A drone motor's fixed core is 15 mm long and built from identical sheets, 360,000 of them a year; it carries twelve coils at 30° spacing, and its field alternates at up to 1,181 Hz. About the motor axis, each sheet fits a 20.92 mm tube with a flat 9.96 mm from the axis, centred under one coil, and faces magnets that turn at 26.8 mm radius. Every gap between coils must hold 62 enamelled wires of 0.74 mm plus 0.25 mm of insulation on the iron, the wires have to enter from outside, and the whole core passes 1.94 N m to the tube.

High frequency and a very large count settle this part: thin electrical steel, punched in a progressive die. At 0.2 mm, eddy loss is about a third of that in 0.35 mm sheet. Seventy-two sheets leave 0.008 mm at each joint for self-bonding varnish, so the core needs no rivets through its flux path.

The outside is 53 mm, for a 0.3 mm air gap. Teeth are 4 mm wide, which leaves the slots to copper, and spread to 10.3 mm tips that gather the magnets' flux. The slot mouths are 3.1 mm at their narrowest, so wire still passes after coating.

The yoke is 26 mm across with a 21 mm bore. A flat 10 mm from the axis lines up the sheets and helps carry torque. It lies under a tooth and thickens the yoke there to 3 mm. Slot corners have 0.5 mm radii and tip corners 0.4 mm.

CAD program (FreeCAD, mm):

```python
"""Lamination."""

import math

import FreeCAD as App
import Part
from FreeCAD import Vector

STATOR_D = 53
SHEET = 0.2
TEETH = 12
TIP_W, TIP_UNDER, TIP_R = 10.3, 24.85, 0.4  # a tooth's tip under its coat: width, its underside from the axis, corners
TOOTH_W, YOKE_D, SLOT_R = 4, 26, 0.5
STATOR_BORE, STATOR_FLAT = 21, 10  # the flat, from the axis, clocks the sheets and bears the torque


def edge(*points):
    """A line through two points or an arc through three."""
    return Part.Arc(*points).toShape() if len(points) == 3 else Part.makeLine(*points)


def tooth_side(side):
    """The points of each edge up one side of a tooth, from the yoke to the rim."""
    half_tooth, half_tip = TOOTH_W / 2, TIP_W / 2
    diagonal = math.sqrt(0.5)

    root_r = YOKE_D / 2 + SLOT_R
    root_y = half_tooth + SLOT_R
    root = Vector(math.sqrt(root_r**2 - root_y**2), side * root_y, 0)
    on_yoke = root * (YOKE_D / 2 / root_r)
    on_tooth = Vector(root.x, side * half_tooth, 0)
    root_middle = (on_yoke - root) + (on_tooth - root)
    root_middle.normalize()

    neck = Vector(TIP_UNDER - SLOT_R, side * root_y, 0)
    neck_start = Vector(neck.x, side * half_tooth, 0)
    neck_end = Vector(TIP_UNDER, neck.y, 0)

    corner = Vector(TIP_UNDER + TIP_R, side * (half_tip - TIP_R), 0)
    corner_start = Vector(TIP_UNDER, corner.y, 0)
    corner_end = Vector(corner.x, side * half_tip, 0)
    on_rim = Vector(math.sqrt((STATOR_D / 2) ** 2 - half_tip**2), side * half_tip, 0)

    return [
        (on_yoke, root + root_middle * SLOT_R, on_tooth),
        (on_tooth, neck_start),
        (neck_start, neck + Vector(diagonal, -side * diagonal, 0) * SLOT_R, neck_end),
        (neck_end, corner_start),
        (corner_start, corner + Vector(-diagonal, side * diagonal, 0) * TIP_R, corner_end),
        (corner_end, on_rim),
    ]


def core_outline():
    """The yoke and its teeth, out to the rim."""
    lower, upper = tooth_side(-1), tooth_side(1)
    rim = (lower[-1][-1], Vector(STATOR_D / 2, 0, 0), upper[-1][-1])

    # the yoke's arc up to the next tooth
    pitch = 2 * math.pi / TEETH
    yoke_start = upper[0][0]
    start_angle = math.atan2(yoke_start.y, yoke_start.x)
    yoke = [
        Vector(YOKE_D / 2 * math.cos(a), YOKE_D / 2 * math.sin(a), 0)
        for a in (start_angle, pitch / 2, pitch - start_angle)
    ]

    tooth = lower + [rim] + [points[::-1] for points in reversed(upper)] + [yoke]
    edges = [
        edge(*points).rotated(Vector(0, 0, 0), Vector(0, 0, 1), i * 360 / TEETH)
        for i in range(TEETH)
        for points in tooth
    ]
    return Part.Face(Part.Wire(edges))


outline = core_outline()

flat_y = math.sqrt((STATOR_BORE / 2) ** 2 - STATOR_FLAT**2)
flat_top, flat_bottom = Vector(STATOR_FLAT, flat_y, 0), Vector(STATOR_FLAT, -flat_y, 0)
bore = Part.Face(
    Part.Wire([
        edge(flat_top, Vector(-STATOR_BORE / 2, 0, 0), flat_bottom),
        edge(flat_bottom, flat_top),
    ])
)

lamination = outline.extrude(Vector(0, 0, SHEET)).cut(bore.extrude(Vector(0, 0, SHEET)))

result = lamination
Part.show(result)
```
